- A spring rod holds down the rear flap of a tiller. The rod's eye must swing freely between two lugs on the flap, while the bolt through them is done up tight.
- Lugs: 8 mm thick, 56 mm apart, with 12.5 mm holes in line.
- Bolt: M12 x 90 with a lock nut.
- Eye: a tube 55 mm long with a 16.4 mm bore, centred between the lugs.
- The flap moves through 25 degrees, all day long.
- Load across the joint: up to 450 N from the spring.
- Mud and water; nobody will grease it.
- 800 a year.

If the bolt pinched the lugs on the eye, the rod would jam. So a sleeve fills the gap and takes the clamping, and the eye turns on the sleeve. It is 56 mm long, 1 mm more than the eye, which leaves the eye loose.

Standard tube of 16 x 1.8 mm fits both neighbours as bought: 0.4 mm of play inside the eye and 12.4 mm for the bolt. It only has to be sawn to length and zinc plated against rust.

450 N on 16 x 55 mm is 0.5 MPa, so plain S235 can run dry and dirty. The wall is the weak point: its 80 mm² yields at about 19 kN, so the M12 bolt has to be tightened well below its usual load.

CAD program (CadQuery, mm):

```python
"""Eye sleeve."""

import cadquery as cq

LUG_GAP = 56

d = 16
wall_t = 1.8
length = LUG_GAP

result = cq.Workplane("XY").circle(d / 2).circle(d / 2 - wall_t).extrude(length)
```
